Two of these tie a prosthetic ankle to its foot, so we need 6,000 a year. Each joins a steel yoke above to a steel load plate below, and must hold them 20 mm apart. Between them it passes through a soft liner and an 8.5 mm hole in wood that must not be clamped.

The datum is the yoke's spot face, 8.5 mm across. Above it is an M6 thread whose first 1.5 mm is relieved. A pressed-in bush starts 8 mm up and must not be touched. The plate's upper face is 20 mm below the datum. The plate is 4 mm thick with a 6.2 mm hole, and under it go a spring washer, 1.75 mm when tight, and a 5 mm M6 nut. The nut is tightened with 5 N m, then turned onward until its lock fits, at 7 N m at most. The ground is 33 mm below the datum.

Each stud carries 3.2 kN at every step and is tightened into the yoke with 6 N m. It gets wet.

The stud is its own spacer. A shank 8 mm across and 20 long has a shoulder at each end, so yoke, stud and plate are clamped metal to metal and the wood feels none of the nut's preload.

Tightening to 6 N m preloads the upper M6 end with about 5 kN, or 250 MPa on 20 mm². The nut's 5 to 7 N m preload the lower one with about 4 to 6. Both exceed the 3.2 kN of a step, so the shoulders stay seated. That needs thread lock in the yoke and grease on the nut: dry stainless steel can seize, and with a torque factor of 0.3 instead of 0.2 the nut's 5 N m would give only 2.8 kN. The upper one is 7.5 mm long and stops 0.5 short of the bush. The lower one is 11.2 long: enough for plate, washer and nut, and 1.8 mm clear of the ground.

Two flats, 7 mm across and 8 long, take the 6 N m just above the lower shoulder. A 3 mm hex socket in the lower end is only for running the stud in, as it is too small for that torque.

At 6,000 a year heading tools pay: the ends are extruded from 8 mm wire of 304, the die forms the flats, and the threads are rolled.

The part in build123d (millimetres):

```python
"""Stud. Run in by its socket and tightened by its flats, it stops on its upper shoulder clear of the bush.
Its shank is the spacer: the nut's preload never reaches the wood."""

from build123d import *

TROUGH_Z = 52
KEEL_SEAT_Z = 23
AXIS_RISE = 5  # of the ankle's hinge, over the centre of the round trough in the wood
AXIS_Z = TROUGH_Z + AXIS_RISE
CHAMFER = 0.5
YOKE_R = 10
YOKE_SPOT = 1
ROD_D = 6
ROD_BLANK = 5.35
ROD_PITCH = 1
ROD_SHANK = 8
ROD_KEY = 3
ROD_ENDS = (7.5, 11.2)
ROD_FLATS, ROD_FLATS_L = 7, 8  # for a 7 mm spanner or slotted socket, up from the lower shoulder
ROD_Z = YOKE_SPOT - AXIS_RISE - YOKE_R  # the upper shoulder
ROD_SPAN = AXIS_Z + ROD_Z - KEEL_SEAT_Z  # to the lower one
ON_Z, UNDER_Z = (Align.CENTER, Align.CENTER, Align.MIN), (Align.CENTER, Align.CENTER, Align.MAX)

with BuildPart() as stud:
    Cylinder(ROD_SHANK / 2, ROD_SPAN, align=UNDER_Z)
    with BuildSketch(Plane.XY.offset(-ROD_SPAN)), GridLocations(ROD_FLATS + ROD_SHANK, 0, 2, 1):
        Rectangle(ROD_SHANK, ROD_SHANK)
    extrude(amount=ROD_FLATS_L, mode=Mode.SUBTRACT)
    for shoulder, length in zip((Pos(), Pos(0, 0, -ROD_SPAN) * Rot(180, 0, 0)), ROD_ENDS):
        with Locations(shoulder):
            Cylinder(ROD_BLANK / 2, ROD_PITCH, align=ON_Z)
        with Locations(shoulder * Pos(0, 0, ROD_PITCH)):
            Cylinder(ROD_D / 2, length - ROD_PITCH, align=ON_Z)
    ends = stud.edges().sort_by(Axis.Z)
    chamfer([ends[0], ends[-1]], CHAMFER)
    with BuildSketch(Plane.XY.offset(-ROD_SPAN - ROD_ENDS[1])):
        RegularPolygon(ROD_KEY / 2, 6, major_radius=False)
    extrude(amount=ROD_KEY, mode=Mode.SUBTRACT)

result = stud.part
```
